A tunnel model sits in a cradle that pitches from level to 32 degrees nose-up. We need the fork that carries the cradle's two pivots on top of a strut. Datum: the centre of the strut's top face, x forward, y sideways.

The strut is 16 mm in diameter, with an M6 thread 16 deep at its centre and two 2.5 mm dowels at y = ±5.5, standing 3 mm proud. They set the heading.

The cradle's outer faces are 106 mm apart. On each sits a pivot bush with a shoulder 0.9 mm thick, then a 5.94 mm journal 5.2 mm long, closed by a washer. The cradle's flat floor lies 55 mm below the pivot axis and swings over the fork. A locking rod crosses the cradle and ends at y = ±60, with an M4 nut outside each cheek, 8.1 mm across its corners. With the cradle level the rod lies 17.6 mm ahead of the pivot axis and 10.9 mm above it, and it swings with the cradle past the fork's arms.

Worst load: 125 N upward, shared by both pivots. Leads and hands touch the part. Ten a year.

One strip of 4 mm 5052-H32, laser-cut and bent twice, makes the whole fork; this alloy takes the 5 mm inside radius well. The arms' inner faces are 109 mm apart, which leaves 0.6 mm of play on each face of each arm.

The pivot axis is 83 mm above the strut. At 32 degrees the cradle's floor then passes about 5 mm above the M6 screw head and the base's aft edge. The arms' tops have 10 mm corners, which the locking nuts pass with about 2 mm to spare; square corners would be struck.

The strip is 28 mm wide. Each arm pulls up with 62 N, 56.5 mm from the centre, where the 6.6 mm screw hole leaves the least metal: 62 x 56.5 / 57 = 61 MPa, well below yield.

The 6 mm pivot bores are drilled after bending, so that they line up. One dowel hole is 2.52 mm and fits closely; the other is 2.6 mm and absorbs the error in spacing. The dowels end 1 mm below the upper face, clear of the screw head. Tumbling breaks the edges.

CAD program (FreeCAD, mm):

```python
"""Yoke."""

import FreeCAD as App
import Part
from FreeCAD import Vector

SIDES = (-1, 1)
DOWEL = (2.5, 10)
DOWEL_R = 5.5
DOWEL_FIT = 0.02
DOWEL_SEATS = (DOWEL[0] + DOWEL_FIT, 2.6)  # diameters of the two dowel holes: one is reamed, the other is drilled and has room for the error in their distance
YOKE_SHEET, YOKE_WIDTH, YOKE_Y, YOKE_REACH, YOKE_CORNER = 4, 28, 54.5, 83, 10  # y: inner faces
BUSH_D = 6
DOWELS = [(0, side * DOWEL_R) for side in SIDES]


def bend(shape, y, z, radius):
    """Rounds the two edges along x at -y and y, at height z."""
    edges = [
        e for e in shape.Edges
        if e.BoundBox.XLength > YOKE_WIDTH - 0.01
        and abs(abs(e.CenterOfMass.y) - y) < 0.01
        and abs(e.CenterOfMass.z - z) < 0.01
    ]
    return shape.makeFillet(radius, edges)


outside = YOKE_Y + YOKE_SHEET
top = YOKE_REACH + 12
inside_radius = YOKE_SHEET + 1

section = [
    (-outside, top), (-outside, 0), (outside, 0), (outside, top),
    (YOKE_Y, top), (YOKE_Y, YOKE_SHEET), (-YOKE_Y, YOKE_SHEET), (-YOKE_Y, top),
]
points = [Vector(-YOKE_WIDTH / 2, y, z) for y, z in section]
yoke = Part.Face(Part.makePolygon(points + points[:1])).extrude(Vector(YOKE_WIDTH, 0, 0))
yoke = bend(yoke, outside, 0, inside_radius + YOKE_SHEET)
yoke = bend(yoke, YOKE_Y, YOKE_SHEET, inside_radius)

corners = [
    e for e in yoke.Edges
    if e.CenterOfMass.z > top - 0.01 and abs(e.CenterOfMass.x) > YOKE_WIDTH / 2 - 0.01
]
yoke = yoke.makeFillet(YOKE_CORNER, corners)

holes = [Part.makeCylinder(3.3, 4 * YOKE_SHEET, Vector(0, 0, -2 * YOKE_SHEET))]
for (x, y), d in zip(DOWELS, DOWEL_SEATS):
    holes.append(Part.makeCylinder(d / 2, 4 * YOKE_SHEET, Vector(x, y, -2 * YOKE_SHEET)))
holes.append(Part.makeCylinder(BUSH_D / 2, 3 * outside, Vector(0, -1.5 * outside, YOKE_REACH), Vector(0, 1, 0)))

result = yoke.cut(holes)
Part.show(result)
```
